Needed: 5,000 belly plates a year for a four-rotor drone. The plate closes the body, carries the video transmitter and takes the landing.

Datum: drone centre, x toward the tail.

- Four M2 standoffs above it, at (-24, 0), (-2, ±24.5) and (33, 0).
- The transmitter, 19 g, stands on it with M2 threads at (±14.14, 0) and (0, ±14.14). It gives off up to 6 W and needs air from below.
- Rotors of 76.2 mm turn above the plate's level, centred at (±44.55, ±44.55), and blow downward. Stay out of their discs.
- A soft landing pad will be stuck underneath.
- Cheap, light sheet; carbon fibre is not to be had.

The four standoffs form a cross between the rotor discs, so the plate is a cross too: long and narrow fore and aft, with a short arm to each side. Its nearest edge stays over 41 mm from a rotor's axis, outside the 38.1 mm blade radius.

Phenolic laminate, 2 mm thick, is cheap and light, and is routed without a mould. All eight screw holes are 2.2 mm, for M2 with clearance.

Three slots of 21 x 3 mm, 6 mm apart, let air reach the transmitter. They leave 3 mm ribs between them and end 2.5 mm short of the side screw holes. The outer edge is chamfered by 0.3 mm on the upper face only, so the sheet need not be turned over.

The model, in CadQuery:

```python
"""Bottom plate."""

import math
import cadquery as cq

BOTTOM_T = 2
M2_CLEAR = 2.2
VTX_PITCH = 20  # video transmitters: M2 on a 20 mm square, here turned 45 degrees
FRONT_POST_X, SIDE_POST_X, SIDE_POST_Y, REAR_POST_X = -24, -2, 24.5, 33
POSTS = [(FRONT_POST_X, 0), (SIDE_POST_X, -SIDE_POST_Y), (SIDE_POST_X, SIDE_POST_Y), (REAR_POST_X, 0)]
QUARTERS = [(1, 0), (0, 1), (-1, 0), (0, -1)]
VTX_HOLES = [(a * VTX_PITCH / math.sqrt(2), b * VTX_PITCH / math.sqrt(2)) for a, b in QUARTERS]
EDGE_BREAK = 0.3
BOTTOM_HALF = [(-27.4, 3.4, 3), (-13, 11.5, 25), (-6, 28, 3), (2, 28, 3), (11.5, 12.5, 25), (27, 4.5, 10), (36.5, 3.4, 3.3)]
VENTS, VENT_W, VENT_PITCH, VENT_L = 3, 3, 6, 21


def outline(corners, thickness):
    """A plate on the XY plane from its corners (x, y, radius)."""
    body = cq.Workplane("XY").polyline([c[:2] for c in corners]).close().extrude(thickness)
    for x, y, r in corners:
        body = body.edges(cq.selectors.NearestToPointSelector((x, y, thickness / 2))).fillet(r)
    return body


def flipped(corners):
    return [(x, -y, r) for x, y, r in reversed(corners)]


def symmetric(half, thickness):
    return outline(half + flipped(half), thickness)


plate = symmetric(BOTTOM_HALF, BOTTOM_T).faces(">Z").edges().chamfer(EDGE_BREAK)
plate = (
    plate.faces(">Z")
    .workplane(origin=(0, 0, 0))
    .rarray(VENT_PITCH, 1, VENTS, 1)
    .slot2D(VENT_L, VENT_W, 90)
    .cutThruAll()
)
plate = (
    plate.faces(">Z")
    .workplane(origin=(0, 0, 0))
    .pushPoints(POSTS + VTX_HOLES)
    .hole(M2_CLEAR)
)

result = plate
```
